Each pole of a small linear motor carries a coil, and the bobbin holds and insulates it. A year's machines take 120.

- The pole is a laminated block, 64 mm wide, 56 ± 0.25 mm deep and 30.5 mm high from the back of the core to its face.
- On its two 56 mm sides, the slot between pole and core leg is 17.5 mm wide.
- The coil has 144 turns of 1.4 mm enamelled wire. Wound in nine layers of sixteen it measures 24 × 13.5 mm, and its start lead comes out beside the turns.
- A magnet plate slides past 1 mm in front of the pole's face. It must not catch or strike the steel when it is inserted.
- Up to 160 V and 12.7 A; the coil runs warm and is resin bonded.

The bobbin has to insulate the coil and also guard the pole's face. I make it 30.8 mm long, so its front cheek stands 0.3 mm proud of the steel. A magnet plate pushed in off-centre touches nylon first, and 0.7 mm of its gap remains.

The bore is 57 × 65 mm: 0.5 mm a side over a nominal pole, still 0.375 mm over the thickest stack. Sleeve and cheeks are 1.5 mm thick. Between the cheeks there is 27.8 mm for a 24 mm coil, and the rest takes the start lead. The cheeks reach 16 mm from the bore, which covers the winding and leaves 1 mm in the slot.

A deep channel between two thin cheeks would need a split mould or printed supports. Sintered PA12 powder needs neither, which suits 120 a year. But it holds this length only to about ±0.3 mm, so the front cheek can come out anywhere from flush with the steel to 0.6 mm proud, and a flush one guards nothing. Each bobbin must be measured on its pole before bonding and brought to 0.2 to 0.4 mm proud: a short one with a shim behind its rear cheek, a long one by rubbing down its front cheek. How warm the nylon runs at full current must be tested.

CAD program (CadQuery, mm):

```python
"""Bobbin."""

import cadquery as cq

STACK = 56
POLE_W = 64
POLE_GAP = 10
WINDOW_X = 35.5
BOBBIN_WALL, BOBBIN_PLAY, BOBBIN_PROUD, COIL_BUILD = 1.5, 0.5, 0.3, 14
BOBBIN_X = POLE_GAP / 2 - BOBBIN_PROUD  # front cheek's face, from the middle of the gap between two facing poles; the magnet plate slides in that gap, and the cheeks keep it off the steel
BOBBIN_L = WINDOW_X - BOBBIN_X
BOBBIN_BORE = (STACK + 2 * BOBBIN_PLAY, POLE_W + 2 * BOBBIN_PLAY)


def around_pole(grown, z, length):
    return (
        cq.Workplane("XY", origin=(0, 0, z))
        .rect(BOBBIN_BORE[0] + 2 * grown, BOBBIN_BORE[1] + 2 * grown)
        .extrude(length)
        .edges("|Z")
        .fillet(grown)
    )


bobbin = around_pole(BOBBIN_WALL, 0, BOBBIN_L)
for z in (0, BOBBIN_L - BOBBIN_WALL):
    bobbin = bobbin.union(around_pole(BOBBIN_WALL + COIL_BUILD + 0.5, z, BOBBIN_WALL))
bobbin = bobbin.cut(cq.Workplane("XY").rect(*BOBBIN_BORE).extrude(BOBBIN_L))

result = bobbin
```
